Left side beam of a spraying quadcopter, left as seen from in front of the nose (starboard); it ties both arms of that side to the frame. Datum: aircraft centre at the beam's half height; x outward, y aft, z up.

- Arm hinges: flats facing 30° off abeam, centred x 157, y ±321; four M6 (41 × 36, rolled 14°), two 4 mm dowels 52 apart, 38 mm cable hole.
- Cross beams, 70 high: ends at x 140, y ±238 and x 112, y ±373; two M6 each, z ±24. Tie rod: x 156, y 69, z 21, M5.
- Top: load cell M4, x 167, y 5 ±30 and ±40; covers M4, x 120, y ±373; antenna M5, x 147, y −300.
- Underside: leg mounts M4, x 147/170, y ±238 ±28; battery tray M4, x 167, y 126/150/174.
- Outside, x 178: tank lock M20 × 1.5, y −56, z −10; arm clips M4, (y, z) ±(111, 11), ±(108, −3).

Each rotor lifts 340 N at x 760, y ±669. Hosed daily; 2,000 yearly.

At mid-length the load is mainly bending: each rotor makes 340 N × 669 mm = 227 N m. That wants metal at top and bottom and little between, so I make the beam 70 mm high with 7 mm chords and truss windows. The chords lie 63 mm apart and carry 3.6 kN; over 22 × 7 mm that is about 23 MPa. Each lift also twists its end of the beam, by 340 N × 593 mm = 202 N m; the cross beams fore and aft of the hinge take that.

Forging in 6061-T6 pays at this volume, and the die forms the windows and end pockets, with 3° draft. Milling then finishes the mating faces, and the holes are drilled in a jig. Anodising takes the daily wash.

Each end turns inward as a 7 mm wall that faces its arm squarely, so the hinge screws go straight through it. Dowel holes are reamed, because they set the arm's angle. The tank lock gets a solid part of the truss, 22 mm thick, for its thread. Window edges are chamfered 0.5 mm on the outer face, as people handle the frame. The inner window edges and the long top and bottom edges are broken by 0.3 mm: left sharp, they could cut hands, and the anodising would chip along them.

CAD program (build123d, mm):

```python
"""Left beam, on the -x side. Heights count from the ground: the brief's z 0 is at 505 here."""

import functools
import math
from build123d import *

SIDES = (1, -1)
MOTOR_X, MOTOR_Y, ARM_Z = 760, 669, 505
ARM_SWEEP, ARM_LENGTH = 30, 662  # from the hinge's butt face to the rotor shaft
HINGE_ROLL, FOLD = 14, 119  # the leaning pins send the front arms down and the rear arms up
DRAFT = 1.5
FORGE_DRAFT = 3
TAP_DRILL = {3: 2.5, 4: 3.3, 5: 4.2, 6: 5}
PITCH = {3: 0.5, 4: 0.7, 5: 0.8, 6: 1}
CLEAR = {3: 3.4, 4: 4.5, 5: 5.5, 6: 6.6}
PIN_Y = 25
BRACKET_DEPTH = 34
CABLE_BORE = 38
BRACKET_BOLTS = [(y, z) for y in (-20, 21) for z in (-18, 18)]
BRACKET_DOWELS = (-26, 26)
DOWEL_D = 4
FRAME_HALF, FRAME_H, CHORD, WING_T, BEAM_CUTTER = 178, 70, 7, 7, 16
FRAME_TOP, FRAME_LOW = ARM_Z + FRAME_H / 2, ARM_Z - FRAME_H / 2
EDGE_BREAK, WINDOW_BREAK = 0.3, 0.5  # chamfers for the hands: round top and bottom and at the windows' inner edges; at their outer edges
TAB_R = 2
BAY_HALF, POST_HALF, END_HALF, TAB_X, FRAME_END = 156, 140, 112, 132, 384
BAY_Y = 238
END_Y = 373
PORT_Z = 24
DIVIDER_Y = 69
DIVIDER_Z = 526
TRUSS = [[(-48, -28), (48, -28), (0, 25)], [(8, 28), (62, 28), (62, 8), (28, 8)], [(76, -28), (103, -28), (103, 28), (76, 28)],
         [(119, -28), (176, -28), (119, 21)], [(125, 28), (184, 28), (184, -23)]]
POCKETS = [(192, 230), (246, 361)]
CELL_X, CELL_Y, CELL_SCREWS = 167, 5, (-40, -30, 30, 40)
CLIP_Y = 120
CLIP_SCREWS = (-42, -56)
TRAY_SCREWS = (126, 150, 174)
MOUNT_SCREWS = [(x, y) for x in (147, 170) for y in (-28, 28)]
POST_AT = (147, -300)
COVER_SCREW_X = 120
LOCK_Y = -56
LOCK_Z = 495
LOCK_THREAD = 20
LOCK_PITCH = 1.5
X, Y, Z = Vector(1, 0, 0), Vector(0, 1, 0), Vector(0, 0, 1)
CUT = Mode.SUBTRACT


def sin(angle):
    return math.sin(math.radians(angle))


def cos(angle):
    return math.cos(math.radians(angle))


def tan(angle):
    return math.tan(math.radians(angle))


def hinge_plane(side, end):
    out = Vector(side * cos(ARM_SWEEP), end * sin(ARM_SWEEP), 0)
    to_pin = Vector(side * sin(ARM_SWEEP), -end * cos(ARM_SWEEP), 0) * cos(HINGE_ROLL) + Z * (end * sin(HINGE_ROLL))
    return Plane(Vector(side * MOTOR_X, end * MOTOR_Y, ARM_Z) - out * ARM_LENGTH, out, out.cross(to_pin))


def clip_plane(side, end):
    """On the folded tube's axis: x outward, y away from the frame's mid height."""
    hinge = hinge_plane(side, end)
    along = hinge.x_dir * cos(FOLD) + hinge.y_dir * sin(FOLD)
    root = hinge.from_local_coords((PIN_Y * sin(FOLD), PIN_Y * (1 - cos(FOLD)), 0))
    return Plane(root + along * ((end * CLIP_Y - root.Y) / along.Y), X * side, Vector(0, along.Y, along.Z) * side)


CLIP_REACH = clip_plane(1, 1).origin.X - FRAME_HALF


def outline(points, r=0, plane=Plane.XY):
    with BuildSketch(plane) as sketch:
        area = sum(a[0] * b[1] - a[1] * b[0] for a, b in zip(points, [*points[1:], points[0]]))
        Polygon(*(points if area > 0 else points[::-1]), align=None)
        if r:
            fillet(sketch.vertices(), r)
    return sketch.sketch


def pad(plane, x0, x1, y0, y1, height, r=0, draft=0, mode=Mode.ADD):
    """A rectangular pad or pocket on a plane, with round corners, narrowing by its draft."""
    extrude(outline([(x0, y0), (x1, y0), (x1, y1), (x0, y1)], r, plane), height, taper=draft, mode=mode)


def level(z):
    return Plane.XY.offset(z)


def turned(points, mode=Mode.ADD, at=Plane.XY):
    """A profile of (radius, z) revolved about the plane's z."""
    revolve(outline(points, plane=Plane(at.origin, at.x_dir, -at.y_dir)), Axis(at.origin, at.z_dir), mode=mode)


def hole(at, along, d, depth, **more):
    return dict(at=Vector(at), along=Vector(along).normalized(), d=d, depth=depth, **more)


def tapped(at, along, size, thread, depth=None):
    return hole(at, along, TAP_DRILL[size], depth or thread + 3 * PITCH[size] + 1.5, tap=size, tap_depth=thread)


def reamed(at, along, d, depth):
    return hole(at, along, round(d - 0.2, 1), depth, ream=d)


def drill(holes):
    """Drilled holes with their points; threads are plain at the major diameter."""
    for h in holes:
        r, point, start = h.get("ream", h["d"]) / 2, 0.3 * h["d"], -1
        major = [(h["tap"] / 2, start), (h["tap"] / 2, h["tap_depth"]), (r, h["tap_depth"])] if "tap" in h else [(r, start)]
        turned([(0, start), *major, (r, h["depth"] - point), (0, h["depth"])], CUT, Plane(h["at"], z_dir=h["along"]))


def wing_y(x, inward=0):
    """Where the face that carries a hinge bracket crosses x."""
    foot = hinge_plane(1, 1).from_local_coords((-BRACKET_DEPTH - inward, 0, 0))
    return foot.Y + (foot.X - x) / tan(ARM_SWEEP)


def both_ends(half):
    return [*half, *[(x, -y) for x, y in half[::-1]]]


def side_beam_edges(stock=0):
    """The rear half of the beam in plan: its outer and its inner edge, from the middle to the end."""
    outer = [(FRAME_HALF, wing_y(FRAME_HALF, -stock)), (TAB_X, wing_y(TAB_X, -stock)), (TAB_X, FRAME_END - 1)]
    inner = [(BAY_HALF, 188), (POST_HALF - stock, 203 + stock), (POST_HALF - stock, 307 + 1.7 * stock), (END_HALF - stock, 355 + 1.7 * stock), (END_HALF - stock, FRAME_END)]
    return outer, inner


def side_beam_hollows():
    """Truss windows and pockets, as the die sinks them from inside."""
    with BuildPart() as hollows:
        for end in SIDES:
            for y0, y1 in POCKETS:
                high = FRAME_H / 2 - CHORD + 3
                pad(Plane((END_HALF - 4, 0, ARM_Z), Y, X), end * y0, end * y1, -high, high, 66, 5.5, FORGE_DRAFT)
        floor = FRAME_HALF - WING_T
        extrude(outline(both_ends([(floor, wing_y(floor, WING_T)), (100, wing_y(100, WING_T))]), plane=level(FRAME_LOW)), FRAME_H, mode=Mode.INTERSECT)
        for window in TRUSS + [[(-y, z) for y, z in w] for w in TRUSS[1:]]:
            extrude(outline(window, 5, Plane((BAY_HALF - 1, 0, ARM_Z), Y, X)), FRAME_HALF - BAY_HALF + 1, taper=FORGE_DRAFT)
    return hollows.part


def side_beam_holes(side):
    holes = [hole((side * FRAME_HALF, DIVIDER_Y, DIVIDER_Z), X * -side, CLEAR[5], 26), tapped((side * POST_AT[0], POST_AT[1], FRAME_TOP), -Z, 5, 9)]
    holes += [tapped((side * CELL_X, CELL_Y + y, FRAME_TOP), -Z, 4, 10, 12.5) for y in CELL_SCREWS]
    holes += [tapped((side * CELL_X, y, FRAME_LOW), Z, 4, 10, 12.5) for y in TRAY_SCREWS]
    holes += [hole((side * FRAME_HALF, LOCK_Y, LOCK_Z), X * -side, LOCK_THREAD - LOCK_PITCH, 34, tap=LOCK_THREAD, tap_depth=25, pitch=LOCK_PITCH)]
    for end in SIDES:
        hinge, clip = hinge_plane(side, end), clip_plane(side, end)
        holes += [hole(hinge.from_local_coords((-BRACKET_DEPTH, 0, 0)), -hinge.x_dir, CABLE_BORE, 20)]
        holes += [hole(hinge.from_local_coords((-BRACKET_DEPTH, y, z)), -hinge.x_dir, CLEAR[6], 10) for y, z in BRACKET_BOLTS]
        holes += [reamed(hinge.from_local_coords((-BRACKET_DEPTH, y, 0)), -hinge.x_dir, DOWEL_D + 0.05, WING_T + 3) for y in BRACKET_DOWELS]
        holes += [hole((side * x, end * y, ARM_Z + z), X * -side, CLEAR[6], 43) for x, y in ((FRAME_HALF, BAY_Y), (TAB_X, END_Y)) for z in (-PORT_Z, PORT_Z)]
        holes += [tapped((side * x, end * BAY_Y + y, FRAME_LOW), Z, 4, 11, 13.5) for x, y in MOUNT_SCREWS]
        holes += [tapped(clip.from_local_coords((-CLIP_REACH, y, 0)), X * -side, 4, 10) for y in CLIP_SCREWS]
        holes += [tapped((side * COVER_SCREW_X, end * END_Y, FRAME_TOP), -Z, 4, 9.5, 12)]
    return holes


@functools.cache
def side_beam_forging(stock=0):
    outer, inner = side_beam_edges(stock)
    with BuildPart() as beam:
        extrude(outline(both_ends(outer + inner[::-1]), plane=level(ARM_Z)), FRAME_H / 2 + 4 * stock, both=True)
        fillet([e for e in beam.edges().filter_by(Axis.Z) if math.dist((e.center().X, abs(e.center().Y)), outer[2]) < 1], TAB_R)
        if not stock:
            fillet([e for e in beam.edges().filter_by(Axis.Z) if min(math.dist((e.center().X, abs(e.center().Y)), c) for c in (outer[1], inner[2])) < 1], BEAM_CUTTER / 2)
            chamfer([*beam.edges().group_by(Axis.Z)[0], *beam.edges().group_by(Axis.Z)[-1]], EDGE_BREAK)
        else:
            high = FRAME_H / 2 + stock
            pad(Plane((FRAME_HALF + 1, 0, ARM_Z), Y, -X), -500, 500, -high, high, 80, draft=-DRAFT, mode=Mode.INTERSECT)
        add(side_beam_hollows(), mode=CUT)
        chamfer([edge for window in beam.faces().sort_by(Axis.X)[-1].inner_wires() for edge in window.edges()], WINDOW_BREAK)
        inside = beam.faces().filter_by(Axis.X).filter_by_position(Axis.X, BAY_HALF - 1, BAY_HALF + 1)[0]
        chamfer([edge for window in inside.inner_wires() for edge in window.edges()], EDGE_BREAK)
    return beam.part


with BuildPart() as beam:
    mirror(side_beam_forging(), Plane.YZ)
    drill(side_beam_holes(-1))

result = beam.part
```
